A toy robot's left forearm is a 50 mm ball, split in two. This is the half that carries the hand. The datum is the ball's centre, in the split plane: x across, z up, y positive into the other half.

The other half has a 2 mm wall, a step inside its rim for a lip, and screw wells at (±13.6, -11) for 2.6 mm screws. The elbow's shaft, 5.4 mm thick, lies in notches of that half, open toward yours, at x 6.6 and -12.9. Its axis is at y 15.9 and 10.5 there, at z 3.4. It must not leave the notches. Between them a fixed tongue, 5.6 mm thick, needs friction from a rubber pad, 6 mm across and 3 mm thick, squeezed by 0.7 mm.

Finger and thumb blocks have 4.3 mm bosses with pilots for 2.2 mm screws, ending at y -20.6 at (-5.1, -0.3) and y -14.6 at (15.4, 3.4). Loads on the hand: 50 N push, 90 N pull. 100,000 a year.

The cup has to hold the hand on the outside and the elbow on the inside. Moulded in ABS, a half ball with a 2 mm wall draws straight off its core, and all the inner features stand along that direction.

Two bosses take the other half's screws. A 90 N pull pries about the lower rim, 13 mm beyond them. It is worst on the thumb, 27.4 mm above that rim and 15.4 mm to the side: 90 x 27.4 / 13 / 2 = 95 N each, and, as the screws stand 27.2 mm apart, 90 x 15.4 / 27.2 = 51 N more on the nearer one, 146 N in all. Its boss, 5 mm across with a 2.05 mm pilot, has 16 mm² of ABS: 9 N/mm², where ABS bears about 40. A lip 1.2 mm high enters that half's rim and lines up the ball.

Two keepers cross the split and end 0.1 mm short of the elbow's shaft, so they close the notches without gripping it. Between them a cross-shaped post carries the rubber pad. Its seat is 5.1 mm from the shaft's axis: 2.8 mm of tongue and 3 mm of pad, less the 0.7 mm squeeze. A thin web ties keepers and post together, because they are long.

Two wells open outward for the bosses of fingers and thumb. Their screws go in from inside, so none shows on the hand.

CAD program (FreeCAD, mm):

```python
"""Left forearm cup."""

import math
import FreeCAD as App
import Part
from FreeCAD import Vector


def pair(*points):
    return tuple((hand * p[0], *p[1:]) for p in points for hand in (LEFT, RIGHT))


FRONT = -1
LEFT = -1
RIGHT = 1
DRAFT, FINE_DRAFT, PIN_DRAFT = 1, 0.8, 0.6
FAR = 50  # beyond every shell, in front and behind
BIG = dict(d=2.6, pilot=2.05, clear=2.9, boss=5, bore=5.5)
SMALL = dict(d=2.2, pilot=1.75, clear=2.5, boss=4.3, bore=4.9)
WELL_WALL = 1.1
WELL_FLOOR = 1.6
ELBOW_POSE = 25
TONGUE_T = 5.6
TRUNNION_D = 5.4
BALL_R, BALL_WALL, BALL_DROP, BALL_OUT, HAND_DOWN, HAND_OUT = 25, 2, 14, 1.4, 51, 15.5
BALL_SCREWS, TRUNNION_RIBS, BRAKE_PAD, BRAKE_SQUEEZE = pair((13.6, -11)), (-6.6, 12.9), (6, 3), 0.7
RIB_T, TRUNNION_PLAY = 2.6, 0.1
FINGER_SCREW, THUMB_SCREW = ((5.1, -0.3), -19), ((-15.4, 3.4), -13)  # place, and the floor of its well
ORIGIN, X_AXIS, Y_AXIS, Z_AXIS = Vector(0, 0, 0), Vector(1, 0, 0), Vector(0, 1, 0), Vector(0, 0, 1)


def prism(x0, x1, z0, z1, y0, y1, grow=0, draft=DRAFT):
    """An oblong drawn from y0 to y1. It has its size at y0 and narrows toward y1 by the draft; a negative draft widens it."""
    less = abs(y1 - y0) * math.tan(math.radians(draft))
    (ya, a), (yb, b) = sorted(((y0, grow), (y1, grow - less)))
    return Part.makeWedge(x0 - a, ya, z0 - a, z0 - b, x0 - b, x1 + a, yb, z1 + a, z1 + b, x1 + b)


def post(at, d, y0, y1, draft):
    """A pin or hole along y, d across at y0."""
    length = abs(y1 - y0)
    end = d / 2 - length * math.tan(math.radians(draft))
    return Part.makeCone(d / 2, end, length, Vector(at[0], y0, at[1]), Vector(0, math.copysign(1, y1 - y0), 0))


def ball(r, top=90):
    """A sphere whose poles lie along y."""
    # the turn keeps the seam clear of the screws and ribs
    return Part.makeSphere(r, ORIGIN, Y_AXIS, -90, top, 360).rotated(ORIGIN, Y_AXIS, 106.26)


def boss(at, y, toward, screw=BIG):
    """A cored screw boss whose free end is at y."""
    return post(at, screw["boss"], y, toward * FAR, -FINE_DRAFT).cut(post(at, screw["pilot"], y, toward * FAR, PIN_DRAFT))


def well(at, y, toward, screw=BIG):
    """The outside of a cup whose floor ends at y. It takes a screw's head, or the boss of a trim."""
    return post(at, screw["bore"] + 2 * WELL_WALL, y, toward * FAR, -FINE_DRAFT)


def well_hole(at, y, toward, screw=BIG):
    floor = y + toward * WELL_FLOOR
    return post(at, screw["bore"], floor, toward * FAR, -FINE_DRAFT).fuse(post(at, screw["clear"] + 0.1, floor, y - toward * 0.1, DRAFT))


def for_hand(part, hand):
    """A piece drawn for the right side, as it is made for that hand."""
    return part if hand == RIGHT else part.mirror(ORIGIN, X_AXIS)


def move(x, y, z):
    return App.Placement(Vector(x, y, z), App.Rotation())


def turn(axis, angle):
    return App.Placement(ORIGIN, App.Rotation(axis, angle))


def ball_on_arm(hand):
    """A forearm's own frame: its seam is the plane y = 0, and the hand points to -y."""
    return turn(X_AXIS, -ELBOW_POSE) * move(hand * BALL_OUT, 0, -BALL_DROP) * turn(X_AXIS, ELBOW_POSE + HAND_DOWN) * turn(Z_AXIS, hand * HAND_OUT)


HINGE = ball_on_arm(RIGHT).inverse()  # the elbow, seen from the right forearm
BRAKE_ON_ARM = turn(X_AXIS, HAND_DOWN) * move(0, -TONGUE_T / 2 - BRAKE_PAD[1] + BRAKE_SQUEEZE, 0)  # the seat of the friction pad
BRAKE = HINGE * BRAKE_ON_ARM


def axis_y(x):
    """Where the elbow's axis crosses a forearm."""
    return HINGE.Base.y - (x - HINGE.Base.x) * math.tan(math.radians(HAND_OUT))


def half_ball(r):
    return ball(r, 0)


def seam_lip():
    inner, high = BALL_R - BALL_WALL, 1.2
    outside = Part.makeCone(inner + 0.85, inner + 0.8, high, ORIGIN, Y_AXIS)
    return outside.cut(Part.makeCone(inner, inner + 0.05, high, ORIGIN, Y_AXIS))


def make_forearm_cup(hand):
    x, top, z = BRAKE.Base
    wells = (FINGER_SCREW, THUMB_SCREW)

    hollow = half_ball(BALL_R - BALL_WALL)
    for at in BALL_SCREWS:
        hollow = hollow.cut(boss(at, 0, FRONT))
    for at, y in wells:
        hollow = hollow.cut(well(at, y, FRONT, SMALL))
    cup = half_ball(BALL_R).cut(hollow)

    # a ribbed post presses the friction pad on the tongue
    ribs = [prism(x - a, x + a, z - b, z + b, top + 1.5, -30, draft=-PIN_DRAFT) for a, b in ((3.1, 0.7), (0.7, 3.1))]
    brake_post = ribs[0].fuse(ribs[1]).common(ball(BALL_R - 1))
    brake_post = brake_post.cut(Part.makeBox(18, 9, 18, Vector(-9, 0, -9)).transformed(BRAKE.toMatrix()))
    cup = cup.fuse(brake_post).removeSplitter()

    # two keepers close the notches behind the trunnions; a web ties them to the post
    keepers = [prism(at - RIB_T / 2, at + RIB_T / 2, z - 2.3, z + 2.3, axis_y(at), -30, -0.2, -PIN_DRAFT) for at in TRUNNION_RIBS]
    web = prism(*TRUNNION_RIBS, z - 0.55, z + 0.55, top - 2, -30, draft=-PIN_DRAFT)
    tied = web.fuse(keepers[0]).fuse(keepers[1]).common(ball(BALL_R - 1))
    low = -TRUNNION_D / 2 - TRUNNION_PLAY
    notch = Part.makeBox(40, 18, 9 - low, Vector(-20, -9, low))
    tied = tied.cut(notch.transformed((HINGE * turn(X_AXIS, HAND_DOWN - 90)).toMatrix()))
    cup = cup.fuse(tied).removeSplitter()

    cup = cup.fuse(seam_lip()).removeSplitter()
    for at, y in wells:
        cup = cup.cut(well_hole(at, y, FRONT, SMALL))
    return for_hand(cup.removeSplitter(), hand)


result = make_forearm_cup(LEFT)
Part.show(result)
```
